- Closes the side of a robot's forearm over its belt drive on the left, and over cables on the right. Both sides have the same outline and threads.
- Datum: the pitch axis on the casting's flat side face; x toward the tool, z up.
- Casting's outline: from x = -155 mm, where it is ±52.5 mm high, tapering to a round end of R47.5 about the datum.
- M3 threads at (-146, ±46.5), (-66, ±44) and (31, ±30).
- On the left, the upper rear screw is longer and also holds a hose clip, on a spacer 6 mm across and 10 mm long that stands on the cover.
- Pulleys and leads stand up to 8 mm out of the face, within 20 mm of the centre line at the pulleys. On the right, the motor's rear end stands 7.5 mm out, 32 mm across, about (-97.5, 0).
- Foam between cover and casting is 0.5 mm thick when fitted.
- Behind x = -155 the next link turns past, 2 mm away.
- Dust and splashes, IP54; knocks from work. Removed for belt service.
- 2,400 a year.

Both sides share one outline, and it is symmetrical about the centre line. One moulded ABS shell therefore serves left and right, and 2,400 a year come from a single mould.

The shell's top is 11.5 mm above the casting's face. With 2.5 mm of wall, the inside is 9 mm above it, 1 mm over the highest pulley or lead. The edge follows the casting, then leans in, by 4 mm over the first 7 mm and steeply after that. This gives draft and turns knocks aside. The rear end stays in front of x = -155, off the turning link.

The six screws sit in sunk bosses, with 3 mm of plastic under each head, or under the hose clip's spacer, collar included. The spacer stands in a seat 6.5 mm across, and holds the clip 1.5 mm over the shell's top. Under each boss a collar stands through the foam to the casting, so the screw clamps plastic on metal and the foam keeps its 0.5 mm.

The mould parts on the rim, which leaves the outside free of a seam. The shell is painted.

CAD program (CadQuery, mm):

```python
"""Forearm cover, as it sits on the left side: x toward the tool, y out of the casting, z up.

The brief's datum lies at x = 360, y = 48, z = 0.
"""

import math
import cadquery as cq

FOREARM_L = 360
CLEAR = {2.5: 2.9, 3: 3.4, 4: 4.5, 5: 5.5, 6: 6.6, 12: 13.5}
HEAD = {2.5: 4.5, 3: 5.5, 4: 7, 5: 8.5, 6: 10, 12: 18}
COVER_WALL = 2.5
GASKET_T = 0.5


def polar(radius, degrees):
    return radius * math.cos(math.radians(degrees)), radius * math.sin(math.radians(degrees))


def pairs(*points):
    """Each point and its mirror image across the first axis' zero."""
    return [(s * a, b) for a, b in points for s in ((1, -1) if a else (1,))]


NOSE_X = 203
FOREARM_X, FOREARM_H, FOREARM_R, FOREARM_SEAM, FOREARM_FACE = NOSE_X + 2, 54, 49, 48, 59.5
FOREARM_COVER_INSETS = [(FOREARM_SEAM + GASKET_T, 1.5), (55.5, 5.5), (FOREARM_FACE, 15)]
FOREARM_COVER_SPOTS = pairs((46.5, 214), (44, 294), (30, 391))  # (z, x)
FOREARM_COVER_M, FOREARM_COVER_GRIP = 3, 2.5 + GASKET_T  # spots lie on the tapped face; the heads bear grip above it


def turned(profile):
    """The solid that a profile of (radius, z) sweeps about z."""
    return cq.Workplane("XZ").polyline(profile).close().revolve(360, (0, 0, 0), (0, 1, 0)).val()


def cover_bosses(room, spots, m, height):
    """Cut from a cover's room: the hollow bosses round its sunk screws."""
    radius = HEAD[m] / 2 + 2.4
    boss = cq.Solid.makeCone(radius, radius + height / 40, height, pnt=cq.Vector(0, 0, -1))
    return room.cut(spots.eachpoint(lambda loc: boss.moved(loc), True))


def cover_scallops(skin, spots, m, grip, height, gap=GASKET_T):
    """The sunk seats and holes of a cover's screws, and the collars that stand through the gasket and set its squeeze."""
    hole, seat = CLEAR[m] / 2, HEAD[m] / 2 + 0.5
    collars = spots.circle(hole + 1).extrude(gap + 1, combine=False)
    sunk = turned([
        (0, -1), (hole, -1), (hole, gap), (hole + 0.1, grip),
        (seat, grip), (seat + height / 40, height), (0, height),
    ])
    return skin.union(collars).cut(spots.eachpoint(lambda loc: sunk.moved(loc), True))


def forearm_outline(y, inset, back):
    """The forearm's side outline at y: it tapers from its back to the round end about the pitch axis."""
    h, r = FOREARM_H - inset, FOREARM_R - inset
    x, z = polar(r, 90 - math.degrees(math.atan((FOREARM_H - FOREARM_R) / (FOREARM_L - FOREARM_X))))
    return (
        cq.Workplane("XZ", origin=(0, y, 0))
        .moveTo(FOREARM_L + x, z)
        .lineTo(back, h)
        .lineTo(back, -h)
        .lineTo(FOREARM_L + x, -z)
        .threePointArc((FOREARM_L + r, 0), (FOREARM_L + x, z))
        .close()
        .val()
    )


def forearm_loft(insets, back):
    """The solid through the forearm's outlines at each (y, inset)."""
    outlines = [forearm_outline(y, inset, back + inset / 10) for y, inset in insets]
    return cq.Workplane(obj=cq.Solid.makeLoft(outlines))


def make_forearm_cover():
    (y0, a), (y1, b), (y2, c) = FOREARM_COVER_INSETS
    spots = cq.Workplane("ZX", origin=(0, FOREARM_SEAM, 0)).pushPoints(FOREARM_COVER_SPOTS)
    skin = forearm_loft(FOREARM_COVER_INSETS, FOREARM_X)
    skin = cover_scallops(skin, spots, FOREARM_COVER_M, FOREARM_COVER_GRIP, 14)
    room = forearm_loft(
        [(y0 - 1, a + 2.4), (y1 - 2, b + 1.6), (y2 - COVER_WALL, c + 0.5)], FOREARM_X + COVER_WALL
    )
    room = cover_bosses(room, spots, FOREARM_COVER_M, 14)
    return skin.cut(room)


result = make_forearm_cover()
```
